This folding arm carries one motor of a quadcopter and swings 107° by hand. From the hinge axis and the floor of the frame's pocket (x along the arm, z up, mm), it turns on a 12 mm steel journal 7.8 high, over a 0.8 shim and under a pocket roof at z 13 that reaches about 13 out. Above the journal it must hold and key a steel cam, z 7.9 to 11, 11.6 across and 10 over flats that face 121.4° from x. The motor axis is at (144.8, 4), with the cup's top at z 11; the motor base is 22 in diameter, with four M2 screws on a 17 circle. A leg closes the cup 12.5 below its top, and a lamp 11.5 x 6.5 looks out of its end. Motor, lamp and antenna wires run inside to the hinge, and a cover glued on from below, at z 4, closes the beam over them. Loads are 7.4 N of lift and a 30 N sideways push at the motor, against the pocket's two straight walls, which stop the root at the ends of the swing; 20,000 a year.

Thirty newtons at 145 mm put 4.35 N m into the root, so the arm is moulded in 30% glass-filled nylon.

Beyond the pocket the beam is free to grow upward, and there it is an inverted channel 16 to 18 mm deep and about 10.5 wide, with 1.6 mm walls. Open below, it draws off a plain core and takes the wires before it is closed. Toward the hinge the side walls thicken until only a 3.1 mm slot is left for the loom, which leaves the root sideways under a lintel.

The bore is 12.2 mm and runs on the post. Above it a seat 0.08 mm tighter than the cam grips it by its flats. The knuckle is 18 mm across, so 2.9 mm of nylon surrounds the journal, thinning to about 2 mm beside the loom.

The motor cup is 27 mm across. A recess 1.5 mm deep centres the motor, and 1.7 mm of floor remains under it for the screws.

The model, in CadQuery:

```python
"""Right front arm."""

import math
import cadquery as cq

GAP = 0.1
DRAFT = 0.7
LEAN = 3
CLEAR = 2.3
FRONT_HINGE, FRONT_MOTOR = (32, -40.5, 73), (42.5, 104, 84)
REAR_SWING = 112
BEAM_OFFSET = 4
KNUCKLE = 9
SHIM_T = 0.8
ROOT_TOP = 12.6
ROOT = [(0, -KNUCKLE), (6.6, -6.1), (15, -0.4), (21, -0.4), (21, KNUCKLE), (0, KNUCKLE)]
BEAM_START = [(12.2, -3), (17, 11)]  # slanted face on which the deep part of an arm begins
ARM_WALL = 1.6
FRONT_BEAM = [(10, 5.3, -1, 22, 4), (60, 5.2, 0.3, 21, 4), (105, 5.1, 1.3, 19.8, 4), (114, 5.3, 1.3, 18.8, 4), (122, 6.2, 0.6, 14, 4), (129, 8, -0.5, 10.9, 4), (138, 11, -1, 10.5, 4)]
CUP_D, CUP_HEIGHT, CUP_ROOM, CUP_RECESS, CUP_FLOOR = 27, 12.5, 24, 1.5, 3.2
BOLT_CIRCLE = 17
LAMP_W = 11.5
LAMP_TOP = -3.4
LAMP_BOTTOM = -9.9
JOURNAL_D = 12
JOURNAL_PLAY = 0.2
JOURNAL_DRAFT = 0.55
CAM_D = 11.6
CAM_FLATS = 10
CAM_Z = 5.5
CAM_T = 2
CAM_TOP = 11
CAM_GRIP = 0.08
LOBE_HEIGHT = 1.1
LOBE_LAND = 0.5
LOBE_ANGLE = 30
LOBE_R = 4.8
OVERTRAVEL = 7  # by so much each end of the swing stops short of its detent; an open front arm by 12
DETENT = REAR_SWING + 2 * OVERTRAVEL
CAM_TURN = 90 + OVERTRAVEL - DETENT / 2
LOBE_RISE = LOBE_R * math.tan(math.radians(LOBE_ANGLE))
LOBE_SPREAD = LOBE_LAND / 2 / LOBE_R + LOBE_HEIGHT / LOBE_RISE
CAM_LIFT = LOBE_RISE * (LOBE_SPREAD - math.tan(math.atan(LOBE_SPREAD) - math.radians(OVERTRAVEL)))
CAM_FACE = CAM_Z + CAM_T + CAM_LIFT
BASE_D = 22


def tan(degrees):
    return math.tan(math.radians(degrees))


def outline(points, inset=0.0, plane="XY", at=0.0):
    """A closed wire through corners (u, v) or (u, v, radius), drawn inset further in."""
    p, n = [cq.Vector(q[0], q[1]) for q in points], len(points)
    hand = math.copysign(1, sum(p[k - 1].cross(p[k]).z for k in range(n)))
    sketch = cq.Workplane(plane).workplane(offset=at)
    for k in range(n):
        a, b = (p[k] - p[k - 1]).normalized(), (p[(k + 1) % n] - p[k]).normalized()
        turn, middle = math.atan2(a.cross(b).z, a.dot(b)), (a + b).normalized()
        corner = p[k] + cq.Vector(-middle.y, middle.x) * (hand * inset / math.cos(turn / 2))
        r = max(points[k][2] - inset * math.copysign(1, turn * hand), 0.1) if len(points[k]) > 2 else 0
        leg = r * abs(math.tan(turn / 2))
        start = corner - a * leg
        sketch = sketch.lineTo(start.x, start.y) if k else sketch.moveTo(start.x, start.y)
        if r:
            crown = corner + (b - a).normalized() * (r / math.cos(turn / 2) - r)
            end = corner + b * leg
            sketch = sketch.threePointArc((crown.x, crown.y), (end.x, end.y))
    return sketch.close()


def prism(points, a, b, draft, plane="XY", inset=0.0):
    """An outline drawn out from a to b along the plane's normal; it narrows toward b by the draft."""
    first = outline(points, inset, plane, a).val()
    last = outline(points, inset + (b - a) * tan(draft), plane, b).val()
    return cq.Workplane(obj=cq.Solid.makeLoft([first, last], True))


def rect(u0, u1, v0, v1, *r):
    return [(u0, v0, *r), (u1, v0, *r), (u1, v1, *r), (u0, v1, *r)]


def peg(a, b, d, draft):
    """A round boss or hole about z from a, where it is d across, up to b."""
    cone = cq.Solid.makeCone(d / 2, d / 2 - (b - a) * tan(draft), b - a, cq.Vector(0, 0, a), cq.Vector(0, 0, 1))
    # the seam stays clear of the openings
    return cq.Workplane(obj=cone).rotate((0, 0, 0), (0, 0, 1), 225)


def bore(a, b, d):
    return cq.Workplane("XY").workplane(offset=a).circle(d / 2).extrude(b - a)


def section(x, half, z1, n, mid, slope):
    """A full-bodied section across X, above its widest line mid; it leans in by the draft."""
    high = z1 - mid
    lean, turns = min(slope * high, 0.6 * half), [k * math.pi / 400 for k in range(401)]
    rise = [abs(math.sin(t)) ** (2 / n) if 0 < k < 400 else 0 for k, t in enumerate(turns)]
    fine = [cq.Vector(x, (half - lean * r) * math.copysign(abs(math.cos(t)) ** (2 / n), math.cos(t)), mid + high * r) for t, r in zip(turns, rise)]
    run = [0.0]
    for a, b in zip(fine, fine[1:]):
        run.append(run[-1] + (b - a).Length)
    points = [fine[0]]
    for k in range(1, 16):
        s = run[-1] * k / 16
        i = max(j for j in range(400) if run[j] <= s)
        points.append(fine[i] + (fine[i + 1] - fine[i]) * ((s - run[i]) / (run[i + 1] - run[i])))
    points.append(fine[-1])
    ways = [cq.Vector(0, -lean, way * high).normalized() * (run[-1] / 16) for way in (1, -1)]
    curve = cq.Edge.makeSpline(points, tangents=ways, parameters=[float(k) for k in range(17)], scale=False)
    return cq.Wire.assembleEdges([curve, cq.Edge.makeLine(fine[-1], fine[0])])


def even(rows, count):
    """Rows at even steps, on curves that pass through the given ones and never overshoot them."""
    steps = [math.hypot(b[0] - a[0], max(abs(v - u) for u, v in zip(a[1:4], b[1:4]))) for a, b in zip(rows, rows[1:])]
    rates = [[(v - u) / h for u, v in zip(a, b)] for a, b, h in zip(rows, rows[1:], steps)]
    slopes = [rates[0], *([2 * p * q / (p + q) if p * q > 0 else 0 for p, q in zip(a, b)] for a, b in zip(rates, rates[1:])), rates[-1]]
    out = []
    for i in range(count):
        s, k = i * sum(steps) / (count - 1), 0
        while k < len(steps) - 1 and s > steps[k]:
            s, k = s - steps[k], k + 1
        t, h = s / steps[k], steps[k]
        out.append([(1 + 2 * t) * (1 - t) ** 2 * a + t * (1 - t) ** 2 * h * p + t * t * (3 - 2 * t) * b + t * t * (t - 1) * h * q for a, b, p, q in zip(rows[k], rows[k + 1], slopes[k], slopes[k + 1])])
    return out


def half_body(rows, count=22, draft=1.5):
    """A smooth solid through rows (x, half width, bottom, top, fullness, widest line), above that line."""
    wires = [section(x, half, z1, n, mid, tan(draft)) for x, half, _, z1, n, mid in even(rows, count)]
    return cq.Workplane(obj=cq.Solid.makeLoft(wires)).translate((0, BEAM_OFFSET, 0))


# length and heading of the arm; in its own frame x runs along it and y outboard
LENGTH = math.sqrt(math.dist(FRONT_HINGE[:2], FRONT_MOTOR[:2]) ** 2 - BEAM_OFFSET ** 2)
HEADING = math.degrees(math.atan2(FRONT_MOTOR[1] - FRONT_HINGE[1], FRONT_MOTOR[0] - FRONT_HINGE[0]) + math.atan2(BEAM_OFFSET, LENGTH))
CUP = (LENGTH, BEAM_OFFSET, FRONT_MOTOR[2] - FRONT_HINGE[2])


def before_beam(z0, z1, grow=0.0):
    """What lies on the hinge's side of the slanted face, between two heights; it leans away from z0."""
    (a0, v0), (a1, v1) = BEAM_START
    return prism([(a0, v0), (a1, v1), (-15, v1), (-15, v0)], z0, z1, -DRAFT, inset=-grow)


def lamp_window(x0, x1, grow, draft):
    return prism(rect(-LAMP_W / 2, LAMP_W / 2, LAMP_BOTTOM, LAMP_TOP, 2), x0, x1, draft, "YZ", -grow)


NECK_SLOT, NECK_END, LOOM_TOP = 1.55, 34, ROOT_TOP - 2.2  # the walls thicken toward the hinge
LOOM_WAY = [(20, BEAM_OFFSET - NECK_SLOT), (20, BEAM_OFFSET + NECK_SLOT), (8.2, BEAM_OFFSET + NECK_SLOT, 2), (8.2, -8), (13.9, -8), (13.9, 1.2, 0.8), (16, BEAM_OFFSET - NECK_SLOT)]


def loom_way(z0):
    """The way for the loom out of an arm's root, under a lintel."""
    lintel = (
        cq.Workplane("YZ")
        .polyline([(2.5, LOOM_TOP + 0.01), (-1, LOOM_TOP - 1.4), (-10, LOOM_TOP - 1.4), (-10, 14), (2.5, 14)])
        .close()
        .extrude(15)
    )
    return prism(LOOM_WAY, z0, LOOM_TOP, LEAN, inset=(z0 - LOOM_TOP / 2) * tan(LEAN)).cut(lintel)


rows = [(a, half, z0, z1, 5.5, mid) for a, half, z0, z1, mid in FRONT_BEAM]
seam = rows[0][5]
cup_seam = seam - CUP[2]

# beam and root
beam = half_body(rows).cut(before_beam(seam - 1, 25))
root = prism(ROOT, SHIM_T, ROOT_TOP, DRAFT).union(peg(SHIM_T, ROOT_TOP, 2 * KNUCKLE + 0.04, DRAFT))
under_beam = (
    cq.Workplane("XY")
    .box(20, 17, seam + 1.03, centered=False)
    .translate((10, -5, -1))
    .cut(before_beam(-2, seam + 1, -0.08))
)
arm = beam.union(root.cut(under_beam))

# motor cup
cup = outline(
    [(0, 0), (CUP_D / 2 - 0.15, 0, 0.5), (CUP_D / 2, cup_seam), (CUP_D / 2 - 0.1, -CUP_HEIGHT, 0.9), (0, -CUP_HEIGHT)],
    plane="XZ",
).revolve(360, (0, 0, 0), (0, 1, 0))
arm = arm.union(cup.translate(CUP)).union(lamp_window(10, CUP_D / 2 + 0.5, 1.25, 4).translate(CUP))

# room for the loom inside the beam
room = half_body([(a, half - ARM_WALL, z0, z1 - ARM_WALL * (1.2 if 108 < a < 125 else 1), n, mid - 0.6) for a, half, z0, z1, n, mid in rows])
for s in (1, -1):
    cheek = [(u, BEAM_OFFSET + s * v) for u, v in ((10, NECK_SLOT), (22, NECK_SLOT), (NECK_END, 4.2), (10, 4.2))]
    room = room.cut(prism(cheek, seam - 1, 25, -DRAFT))
room = room.cut(before_beam(-4, 25, 3.4)).cut(peg(-14, 1, CUP_D + 0.1, -DRAFT).translate(CUP))

# the way for the loom through the wall of the motor cup
cup_notch = prism(rect(-18, -10, -2.3, 2.3), -CUP_HEIGHT - 1, -CUP_FLOOR, DRAFT)
arm = arm.cut(room).cut(cup_notch.translate(CUP)).cut(loom_way(-1))

# hinge bore: it runs on the post, and above that grips and keys the arm cam
flats = (CAM_FLATS - CAM_GRIP) / 2
cam = (
    peg(CAM_FACE, CAM_TOP, CAM_D - CAM_GRIP, JOURNAL_DRAFT)
    .intersect(prism(rect(-flats, flats, -9, 9), CAM_FACE, CAM_TOP, JOURNAL_DRAFT))
    .rotate((0, 0, 0), (0, 0, 1), HEADING + CAM_TURN)
)
arm = (
    arm.cut(peg(0, CAM_FACE + 0.1, JOURNAL_D + JOURNAL_PLAY, JOURNAL_DRAFT))
    .cut(cam)
    .cut(bore(5, 14, 9.4))
)

# motor cup: recess, room below, screw holes, slot for the leads, lamp window
screws = (
    cq.Workplane("XY")
    .workplane(offset=-5)
    .polarArray(BOLT_CIRCLE / 2, 45, 360, 4)
    .circle(CLEAR / 2)
    .extrude(6)
)
leads = cq.Workplane("XY").box(5, 3.6, 6).edges("|Z").fillet(1.5).translate((-8.5, 0, -2))
arm = (
    arm.cut(bore(-CUP_RECESS, 1, BASE_D + GAP).translate(CUP))
    .cut(peg(-CUP_HEIGHT - 1, -CUP_FLOOR, CUP_ROOM + 0.1, DRAFT).translate(CUP))
    .cut(bore(-5, 1, 8.5).translate(CUP))
    .cut(screws.translate(CUP))
    .cut(leads.translate(CUP))
    .cut(lamp_window(9.5, 16, 0, -0.6).translate(CUP))
)

result = arm
```
